Inside each digit of a robotic hand, a rod pushes and pulls the fingertip round its axle. Please design that rod; 250 a year are needed.

Its two cross pins are parallel, 2 mm in diameter and 54.4 mm apart. At the foot it joins a rocker's eye, 2.5 mm thick and 2.4 mm in radius, with a pin 6 mm long. The rocker's arm, as thick and about as wide as the eye, closes to 45° from the rod when the digit is bent at its root and the fingertip is straight. At the head it enters a slot 2.7 mm wide in the fingertip, whose pin is fixed there.

With the servo stalled, the force is about 20 N either way in mid-travel and, by estimate, 40 N or more near the ends.

Mind the fingertip's axle, which is 3 mm thick and crosses the same slot. At the thumb's full bend of 100°, the furthest of any digit, its centre lies 5.3 mm back from the head pin and 3.4 mm to the pad's side of the line between the pins.

Push is the harder case for a slender rod. A plain 2.5 mm blade, 4.4 mm wide, would fit the slot, but it would buckle at about π² x 1,900 x 5.7 / 54.4² = 36 N, below the load near the ends of travel. So the rod is 4.8 mm thick along its middle and thins to 2.5 mm only near the head.

The foot is a fork, 6 mm across, round the rocker's eye. Its slot runs 5.6 mm past the pin, so that its floor just clears the rocker's arm. It grips its pin in a 2 mm bore. The head turns on the fingertip's pin in a 2.05 mm bore.

At the thumb's full bend the axle's surface comes within 1.9 mm of the rod's centreline, and the rod's half-width is 2.2 mm. They would collide, so a hollow 0.6 mm deep on the pad's side clears the axle.

PETG is printed flat with the fork's slot upright. The layers then run from pin to pin, and the slot needs no support.

CAD program (CadQuery, mm):

```python
"""Tip rod. Pushes the fingertip round from inside the first segment. Its foot forks round the rocker."""

import math
import cadquery as cq

PIN_D = 2  # grooved pins of the linkage
PIN_PLAY = 0.05
LINK_PLAY = 0.1
LEAD_IN = 0.3
FIRST_L = 52
DIGIT_SET = 5  # the open digit stands so many degrees forward of its knuckle
LEVER_T = 2.5
FORK_W = 6
ROCKER_AT = (1, -7)
ROCKER_OUT = (10.7, 7)
TIP_LEVER = (6.3, -43)
ROD_W = 4.4
ROD_DEEP = 4.8
ROD_FORK = 5.6
ROD_NECK = 11
ROD_HOLLOW = (4.6, 5, 5.4)  # clears the tip's axle: where under the head, radius, and offset


def sin(degrees):
    return math.sin(math.radians(degrees))


def cos(degrees):
    return math.cos(math.radians(degrees))


def lever(radius, angle):
    """A lever's end on the back of a digit, as (y, z)."""
    return -radius * cos(angle), radius * sin(angle)


ROD_FOOT = lever(*ROCKER_OUT)
TIP_PIN = lever(*TIP_LEVER)
tip_y, tip_z = TIP_PIN[0], FIRST_L + TIP_PIN[1]
ROD_RUN = (
    tip_y * cos(DIGIT_SET) + tip_z * sin(DIGIT_SET) - ROCKER_AT[0] - ROD_FOOT[0],
    tip_z * cos(DIGIT_SET) - tip_y * sin(DIGIT_SET) - ROCKER_AT[1] - ROD_FOOT[1],
)
ROD_L = math.hypot(*ROD_RUN)
GAP = LEVER_T + 2 * LINK_PLAY  # the fork round a lever

under, radius, offset = ROD_HOLLOW
depths = [(FORK_W, -3), (FORK_W, ROD_FORK + 3), (ROD_DEEP, ROD_FORK + 9), (ROD_DEEP, ROD_L - ROD_NECK - 6), (LEVER_T, ROD_L - ROD_NECK), (LEVER_T, ROD_L + 3)]

profile = (
    cq.Workplane("XZ")
    .polyline([(side * deep / 2, z) for side in (-1, 1) for deep, z in depths[::side]])
    .close()
    .extrude(ROD_W, both=True)
)
gap = cq.Workplane("XY", origin=(0, 0, -3)).box(GAP, 2 * ROD_W, ROD_FORK + 3, centered=(True, True, False))
hollow = (
    cq.Workplane("YZ")
    .center(offset + ROD_W / 2 - 1, ROD_L - under)
    .circle(radius)
    .extrude(FORK_W / 2, both=True)
)

rod = (
    cq.Workplane("YZ")
    .center(0, ROD_L / 2)
    .slot2D(ROD_L + ROD_W, ROD_W, 90)
    .extrude(FORK_W / 2, both=True)
    .intersect(profile)
    .cut(gap)
    .cut(hollow)
)

# Drilled holes for pins and pivots, each with a lead-in.
for x, z, d in [(-FORK_W / 2, 0, PIN_D), (-LEVER_T / 2, ROD_L, PIN_D + PIN_PLAY)]:
    rod = (
        rod.copyWorkplane(cq.Workplane("ZY", origin=(x, 0, z)))
        .pushPoints([(0, 0)])
        .cskHole(d, d + 2 * LEAD_IN, 90)
    )

result = rod
```
